- Keeps water out where the power lead from a drive enters a motor, and guards its cores against the window's metal edge.
- Datum: x rearward from the front of a plastic cap, z up from the flat housing under it.
- Lead: 6.5 mm across, along x at z = 6, through an arch in the cap's front wall, 8.2 mm wide and 2.5 mm long.
- Cap: over the housing it leaves a recess 0.8 mm high, x = 1 to 22.2, 34 mm wide.
- Housing: window 5 x 11 mm at x = 17, wall 2.5 mm; three 1.6 mm cores pass at 2 mm pitch.
- To be left free: M2.5 screws at x = 10, y = ±12.5; a 2 mm pin at x = 11.5; an earth lug, 5.5 mm across, at x = 17.5, y = 12.5, on bare metal.
- IP65, oil mist, about 106 °C.
- 20,000 pieces a year.

Two leak paths meet here, round the lead and under the cap, and the window's edge needs a lining. One moulding does all three, so no joint between seals can leak. NBR stands the oil; its ageing at 106 °C is to be tested.

The flange is 1 mm thick in a 0.8 mm recess, so the cap squeezes it by a fifth. Holes free the two screws and the pin, and a slot lets the earth lug reach bare metal.

At the front an arch stands up round the lead. It is 8.6 mm wide against the cap's 8.2 mm, so the cap presses it onto the lead as it comes down. Its flanks flare by 5 degrees, so the cap slides over without rolling the rubber. A 1.5 mm lip goes on outside along the lead; a longer one this thin would fill badly.

Below, a collar with 0.9 mm walls reaches 2.4 mm into the window and lines its edge.

The model, in build123d:

```python
"""Power grommet. One moulding seals lead and cap: an arch with a lip, on a flange whose collar lines the window. Drawn unsqueezed; the cap presses arch and flange by SQUEEZE."""

import math
from build123d import *

DRAFT = 1  # mouldings
STATOR_PIN_AT = 69
LUG_D = 5.5
WINDOW_AT, WINDOW_W, WINDOW_L = 74.5, 5, 11  # for the power cores
EARTH_AT = 75
EARTH_SIDE = 12.5
LEAD_D = 6.5
POWER_CAP_AT = 57.5
POWER_CAP_W = 36
POWER_CAP_CORNER = 1.2
POWER_LEAD_H = 6
POWER_SCREW_AT = 67.5
POWER_SCREW_SIDE = 12.5
POWER_SLEEVE_L = 1.5  # a short lip, as a longer one this thin would not fill
ARCH_W, ARCH_L, ARCH_FLARE = 8.2, 2.5, 5  # in the cap's front wall: it comes down over the grommet and squeezes it onto the lead
ANCHOR_W = 12
GASKET_T, GASKET_FITTED, GASKET_RIM, GASKET_L = 1, 0.8, 1.1, 21  # the power grommet's flange
SQUEEZE = GASKET_T - GASKET_FITTED
GASKET_HOLE, COLLAR_WALL, COLLAR_DEEP = 3, 0.9, 2.4
UP = (Align.CENTER, Align.CENTER, Align.MIN)


def tan(degrees):
    return math.tan(math.radians(degrees))


def polar(radius, angle):
    return radius * math.cos(math.radians(angle)), radius * math.sin(math.radians(angle))


POWER_LEAD_PLANE = Plane(origin=(0, 0, POWER_LEAD_H), x_dir=(0, 1, 0), z_dir=(-1, 0, 0))


def arch(width, flare, start, end):
    """Round over the lead, and solid down to z = 0 between flanks that flare; its ends lean in for draft."""
    side, up = polar(width / 2, flare)
    foot = side + (POWER_LEAD_H + up) * tan(flare)
    with BuildPart(mode=Mode.PRIVATE) as slot:
        with BuildSketch(Plane.YZ.offset(start - 1)):
            with BuildLine():
                Polyline((side, POWER_LEAD_H + up), (foot, 0), (-foot, 0), (-side, POWER_LEAD_H + up))
                ThreePointArc((-side, POWER_LEAD_H + up), (0, POWER_LEAD_H + width / 2), (side, POWER_LEAD_H + up))
            make_face()
        extrude(amount=end - start + 2)
        add(between_ends(start, end), mode=Mode.INTERSECT)
    return slot.part


def between_ends(start, end):
    """From start to end at the lead's height, and a little longer below."""
    lean = POWER_LEAD_H * tan(DRAFT)
    with BuildPart(mode=Mode.PRIVATE) as wedge:
        with BuildSketch(Plane.XZ):
            Polygon((start - lean, 0), (end + lean, 0), (end - lean, 2 * POWER_LEAD_H), (start + lean, 2 * POWER_LEAD_H), align=None)
        extrude(amount=ANCHOR_W, both=True)
    return wedge.part


r, neck = LEAD_D / 2, ARCH_W / 2 + SQUEEZE
with BuildPart() as grommet:
    with BuildSketch():
        with Locations((GASKET_RIM + GASKET_L / 2, 0)):
            RectangleRounded(GASKET_L, POWER_CAP_W - 2 * GASKET_RIM, POWER_CAP_CORNER)
        with Locations(*[(POWER_SCREW_AT - POWER_CAP_AT, side * POWER_SCREW_SIDE) for side in (-1, 1)], (STATOR_PIN_AT - POWER_CAP_AT, 0)):
            Circle(GASKET_HOLE / 2, mode=Mode.SUBTRACT)
        with Locations((EARTH_AT - POWER_CAP_AT, EARTH_SIDE - LUG_D / 4)):
            SlotCenterToCenter(LUG_D / 2, LUG_D + 0.4, rotation=90, mode=Mode.SUBTRACT)
    extrude(amount=GASKET_T)
    for inset, mode in ((0, Mode.ADD), (COLLAR_WALL, Mode.SUBTRACT)):
        with BuildSketch(Plane.XY.offset(GASKET_T)):
            with Locations((WINDOW_AT - POWER_CAP_AT, 0)):
                SlotOverall(WINDOW_L - 2 * inset, WINDOW_W - 2 * inset, rotation=90)
        extrude(amount=-GASKET_T - COLLAR_DEEP, mode=mode)
    add(arch(2 * neck, ARCH_FLARE, 0, ARCH_L))
    with Locations(POWER_LEAD_PLANE * Pos(0, 0, -ARCH_L / 2)):
        Cone(neck - 0.1, r + 0.6, POWER_SLEEVE_L + ARCH_L / 2, align=UP)
        Cylinder(r, 4 * ARCH_L, mode=Mode.SUBTRACT)

result = grommet.part
```
